- Gives a shuffling toy robot its grip. A ratchet locks the wheel while the foot pushes back, and the tyre must not slide.
- It goes on a plain plastic wheel, 16 mm across and 6 mm wide, whose rim tapers by 0.07 mm in radius towards the outer face.
- The axle lies 10 mm above the floor, give or take 0.5 mm.
- The wheel turns in a well of 10.8 mm radius.
- Facing up a smooth 8° slope, each tyre is pressed down with about 3 N. Two of the four grip at a time, and each of these must hold 0.9 N.
- One push each second, indoors, on dusty floors.
- Four in each robot, 400,000 a year.

Holding 0.9 N under 3 N takes a friction of 0.3. Bare hard plastic on a smooth floor gives about 0.2 and would slide, while natural rubber gives well over 0.5 and has something left for dust.

The tyre is a plain moulded ring, 15.2 mm inside and 20 mm outside. On the 16 mm wheel it stretches by 5% and holds itself, with no cement and no groove to mould. Stretched, its outside grows to about 10.3 mm in radius. That is within the allowed axle height and leaves 0.5 mm to the well.

At 5.6 mm it is slightly narrower than the wheel, so neither edge hangs over to rub. The bore follows the rim's taper, and the outer edges are rounded by 0.5 mm.

The part in FreeCAD (millimetres):

```python
"""Tyre."""

import FreeCAD as App
import Part
from FreeCAD import Vector

WHEEL_R = 10
WHEEL_W = 6
TYRE_T = 2

base = Vector(0.2, 0, 0)
spindle = Vector(1, 0, 0)
width = WHEEL_W - 0.4

outer = Part.makeCone(WHEEL_R, WHEEL_R - 0.07, width, base, spindle)
bore = Part.makeCone(WHEEL_R - TYRE_T - 0.4, WHEEL_R - TYRE_T - 0.47, width, base, spindle)
tyre = outer.cut(bore)

# Round the two outer rims
rims = [e for e in tyre.Edges if isinstance(e.Curve, Part.Circle) and e.Curve.Radius > WHEEL_R - 1]
tyre = tyre.makeFillet(0.5, rims)

result = tyre
Part.show(result)
```
